- Datum: a flat seat on a servo motor's cover, z = 0, z outward. The encoder lead's hole is the origin.
- The seat is about 36 mm wide in x and 16 mm in y. It has M3 threads at x = ±10.5.
- Lead: 6 mm round, leaving straight out along z.
- Rubber bush: in the hole, with a flange 11 mm across and 2 thick on the seat. To seal, the flange must be pressed down by 0.3 mm.
- Ferrule: a brass hexagon, 7.5 mm across flats and 5 long, crimped on the jacket. It stands from z = 1.7.
- The part holds bush and ferrule. A 100 N pull on the lead, or a twist, must go into the cover and not into the rubber or the wires.
- Oil mist, up to 40 °C around the motor.
- 30,000 motors a year, one each.

Pull and twist need a rigid seat, and rubber needs an even squeeze. One moulding in PBT-GF30 V0 gives both.

The underside rests on metal, so a recess 1.7 mm deep presses the 2 mm flange by 0.3 mm. The recess is 12.2 mm wide at its mouth, which gives the squeezed rubber somewhere to go.

Behind it lies a hexagonal pocket, 7.8 mm across flats at its mouth and 5 deep. Its flats stop the ferrule from turning. It ends in a shoulder round a 6.2 mm hole, which the ferrule can't pass: 100 N on about 18 mm² is under 6 MPa. The shoulder is 1.8 mm thick. The hole flares at its outer end, so the lead doesn't bend over an edge.

The plate is 29 × 15 × 3 mm, with 3.4 mm holes for two M3 screws. A 13 mm boss, 8.5 mm high in all, surrounds the pocket with at least 1.7 mm of wall.

The part in CadQuery (millimetres):

```python
"""Signal clamp. Its recess squeezes the bush's flange, and the hexagon behind that holds the ferrule."""

import cadquery as cq

DRAFT = 1
CORE_DRAFT = 2
CLAMP_SCREW_X = 10.5
SIGNAL_D = 6
SIGNAL_FERRULE = (7.5, 5.4, 5)
SQUEEZE = 0.3
CLAMP_L, CLAMP_W, CLAMP_T, CLAMP_BOSS_D, CLAMP_H = 29, 15, 3, 13, 8.5
BUSH_FLANGE_D = 11
BUSH_FLANGE_T = 2
CLAMP_SCREWS = [(s * CLAMP_SCREW_X, 0) for s in (-1, 1)]


def section(*corners):
    """A half section in the XZ plane through (r, z) or (r, z, fillet radius)."""
    points = [c[:2] for c in corners]
    flat = cq.Sketch().polygon(points + points[:1])
    for r, z, radius in (c for c in corners if len(c) == 3):
        flat = flat.vertices(cq.selectors.NearestToPointSelector((r, z, 0))).fillet(radius).reset()
    return cq.Workplane("XZ").placeSketch(flat)


recess, (flats, _, length), hole = BUSH_FLANGE_T - SQUEEZE, SIGNAL_FERRULE, SIGNAL_D / 2 + 0.1

plate = cq.Sketch().rect(CLAMP_L, CLAMP_W).vertices().fillet(4)
boss = section(
    (0, CLAMP_T), (CLAMP_BOSS_D / 2, CLAMP_T), (CLAMP_BOSS_D / 2 - 0.5, CLAMP_H, 1), (0, CLAMP_H)
).revolve(360, (0, 0, 0), (0, 1, 0))
bore = section(
    (0, 0),
    (BUSH_FLANGE_D / 2 + 0.6, 0),
    (BUSH_FLANGE_D / 2 + 0.5, recess, 0.5),
    (hole, recess),
    (hole, CLAMP_H - 1),
    (hole + 0.6, CLAMP_H),
    (0, CLAMP_H),
).revolve(360, (0, 0, 0), (0, 1, 0))
hexagon = (
    cq.Workplane("XY")
    .workplane(offset=recess)
    .polygon(6, flats + 2 * 0.14, circumscribed=True)
    .extrude(length, taper=DRAFT)
)
screws = cq.Workplane("XY").pushPoints(CLAMP_SCREWS).circle(3.4 / 2).extrude(CLAMP_H)

clamp = (
    cq.Workplane("XY")
    .placeSketch(plate)
    .extrude(CLAMP_T, taper=CORE_DRAFT)
    .union(boss)
    .cut(bore)
    .cut(hexagon)
    .cut(screws)
)

result = clamp
```
